In a prosthetic finger the fingertip segment bends together with the first segment, without a motor of its own. This link ties it to the fixed knuckle housing. Positions are (Y to the back, Z to the tip) from the knuckle axis, finger straight.

- Turns on two hardened 2 mm pins: one in the housing at (2, 7.3), one in the fingertip segment at (-4, 45.5).
- The first segment turns 90° toward the palm about (0, 0). It carries a spring 5.5 mm across at (0, 38) and another link's eye, 4.8 mm across, at (-4.5, 16.2). Both lie in this link's path and must be cleared throughout.
- The lane on the pins is 2 mm wide.
- Up to 300 N pulling and 100 N pushing.
- Little play; sweat and dust; 600 a year.

A link that pushes and pulls in a 2 mm lane has to be a thin, hard blade. I cut it by laser from 1.5 mm hard 301 strip, which resists sweat, and ream both eyes to 2.05 mm in one jig to keep the play small.

A straight blade would run into the spring, as its centre line would pass only 2.8 mm in front of the joint. So the blade bends forward there. With that bend alone it would foul the other link's eye in a fist, so a second bend lower down sets it back. Both have 5 mm radii.

The shank is 2.4 mm wide. The bends put it at most 1.5 mm off the line of force, so 300 N gives 83 MPa directly and about 310 MPa in bending, well within what hard spring steel bears. As a strut between its pins it buckles sideways only at about 850 N. The eyes are 4.6 mm across, which leaves nearly 1.3 mm round each pin.

The model, in build123d:

```python
"""Coupling link. Crossed follower from the knuckle to the distal segment, in the finger's frame; it pushes and pulls, so the servo holds the tip both ways."""

from build123d import *

DOWEL_RUN = 2.05
MIDDLE_JOINT = 38.0
GROUND_PIN = (2.0, 7.3)
COUPLER_PIN = (-4.0, 7.5)  # from the middle joint
COUPLER_EYE = (COUPLER_PIN[0], MIDDLE_JOINT + COUPLER_PIN[1])
COUPLER_KNEES = [(-0.3, 28.0), (-4.3, 37.2)]  # behind the drag link's eye, then before the spring
SHEET_T = 1.5
COUPLER_SHANK, COUPLER_EYE_R = 2.4, 2.3


def cross_hole(at, d):
    """A bore along X through the part being built."""
    with Locations((0, *at)):
        Cylinder(d / 2, 40, rotation=(0, 90, 0), mode=Mode.SUBTRACT)


with BuildPart() as link:
    with BuildSketch(Plane.YZ):
        with BuildLine(mode=Mode.PRIVATE) as spine:
            FilletPolyline(GROUND_PIN, *COUPLER_KNEES, COUPLER_EYE, radius=5)
        SlotArc(spine.wire(), COUPLER_SHANK)
        with Locations(GROUND_PIN, COUPLER_EYE):
            Circle(COUPLER_EYE_R)
    extrude(amount=SHEET_T / 2, both=True)
    cross_hole(GROUND_PIN, DOWEL_RUN)
    cross_hole(COUPLER_EYE, DOWEL_RUN)

result = link.part
```
